- Closes one end of a ceiling opening for an air inlet, between two trimmers, and carries part of the inlet and of a fan beam.
- Datum: middle of its underside, level with the ceiling; x along its length.
- Trimmers: 38 x 140 mm timber, inner faces at x = ±414 mm, undersides at the ceiling.
- Inlet: its mounting angle takes 4.8 x 50 mm screws from below at x = ±132 and ±352 mm. The duct's outer face is 28.75 mm to one side of this screw line; tape must fill a gap of 5 to 12 mm between duct and timber.
- Fan beam: the same screws at x = ±50 mm, on the same line.
- Load: up to 400 N downward in all.
- Dry attic above, damp ammonia air below.
- 2,000 a year.

The trimmers fix the length at 828 mm, so the choice left is the section. I take the trimmers' own spruce section, 38 x 140 mm: top and underside come flush, and one stock size serves the whole frame.

Strength hardly matters. 400 N at mid-span is 83 N·m on a section modulus of 124,000 mm³, under 0.7 MPa.

The width does matter. With the screws on its centreline, 38 mm leaves 9.75 mm to the duct, inside the tape's range, and puts each screw 19 mm from either face, about four diameters.

The ends are sawn square for nailing. Six pilot holes of 3.6 mm, 50 mm deep, take the screws from below without splitting the wood and mark where angle and beam belong.

The part in OpenSCAD (millimetres):

```openscad
// Header.

$fn = 96;

SIDES = [-1, 1];
TIMBER_W = 38;
TIMBER_H = 140;
TRIMMER_Y = 433;
PILOT_5 = 3.6;
PILOT_DEPTH = 50;
NOTCHED_SCREWS_Y = [-352, -132, 132, 352];
BEAM_SCREW_Y = 50;
BEAM_PILOTS = [for (s = SIDES) [s * BEAM_SCREW_Y, 0]];
HEADER_PILOTS = concat(BEAM_PILOTS, [for (y = NOTCHED_SCREWS_Y) [y, 0]]);
length = 2 * TRIMMER_Y - TIMBER_W;
pilots = HEADER_PILOTS;
eps = 0.01;

module member() {
    difference() {
        translate([-length / 2, -TIMBER_W / 2, 0])
            cube([length, TIMBER_W, TIMBER_H]);
        for (p = pilots)
            translate([p[0], p[1], -eps])
                cylinder(d = PILOT_5, h = PILOT_DEPTH + eps);
    }
}

member();
```
